Someone looking at a busway unit should see from its side wall whether the switch is ON or OFF, so a pointer turns with the handle through 72 degrees. It is clamped between the handle and a hub flange 40.5 mm in diameter and 2.5 mm thick, which lies on the wall, by an M6 stud on the axis and two M5 screws 11 mm either side of it, square to the handle's arms. The handle's foot is 38 mm wide, and its uprights rise 26 mm from the axis to arms 30 mm higher. The short arm has its eye 60 mm from the axis and the long arm 142 mm, and the handle is pulled with up to 130 N. Dry rooms; 3,000 a year.

The pointer must stay in line with the handle and still be seen under its raised arms. It shares the handle's hole pattern, 6.4 mm for the stud and 5.3 mm for the two screws, so the same fasteners hold it and it can't slip round. The holes would also take it turned half round, so whoever assembles it must set the tip under the short arm.

Its body is a 42 mm square, which covers the hub's flange and gives the handle's foot a full seat. From there it tapers to a tip about 58 mm from the axis. That is 32 mm beyond the handle's upright, where it can be seen at an angle in the gap between the raised arm and the wall.

It lies flat on the flange, whose thickness keeps it 2.5 mm off the wall, so it needs no bend and doesn't scrape the paint.

Besides being clamped, it lies in the path of the handle's torque to the hub, at most 130 N x 142 mm = 18.5 N·m. Even if friction passed all of this from the handle to the pointer and none of it on to the flange, the two screws, 22 mm apart, would each press on its hole with 840 N, or 74 N/mm² over 5 x 2.28 mm. DC01 yields at 140 N/mm² or more, so plain DC01 sheet of 2.28 mm is enough. A single laser cut gives the outline and all three holes. The corners are rounded to 1.5 mm.

The model, in OpenSCAD:

```openscad
// Pointer. The origin is on the handle's axis, at the flange's outer face, 2.5 mm above the wall.
// The tip points to -x, under the handle's short arm.

$fn = 96;

MEDIUM = 2.28;
HUB_HOLE = 5.3;
SHORT_ARM = 60;
HUB_SCREWS = [[0, 11], [0, -11]];
eps = 0.01;

module outline(points, corner = 0) {
    offset(r = corner)
        offset(delta = -corner)
            polygon(points);
}

module circles(places, d) {
    for (p = places)
        translate(p)
            circle(d = d);
}

// What is punched out of the sheet that lies on the XY plane.
module piercing() {
    translate([0, 0, -eps])
        linear_extrude(height = MEDIUM + 2 * eps)
            children();
}

module hub_holes() {
    piercing() {
        circles(HUB_SCREWS, HUB_HOLE);
        circles([[0, 0]], 6.4);
    }
}

side = 21;

module pointer() {
    difference() {
        linear_extrude(height = MEDIUM)
            outline([[-SHORT_ARM, 0], [-side, -side], [side, -side], [side, side], [-side, side]], 1.5);
        hub_holes();
    }
}

pointer();
```
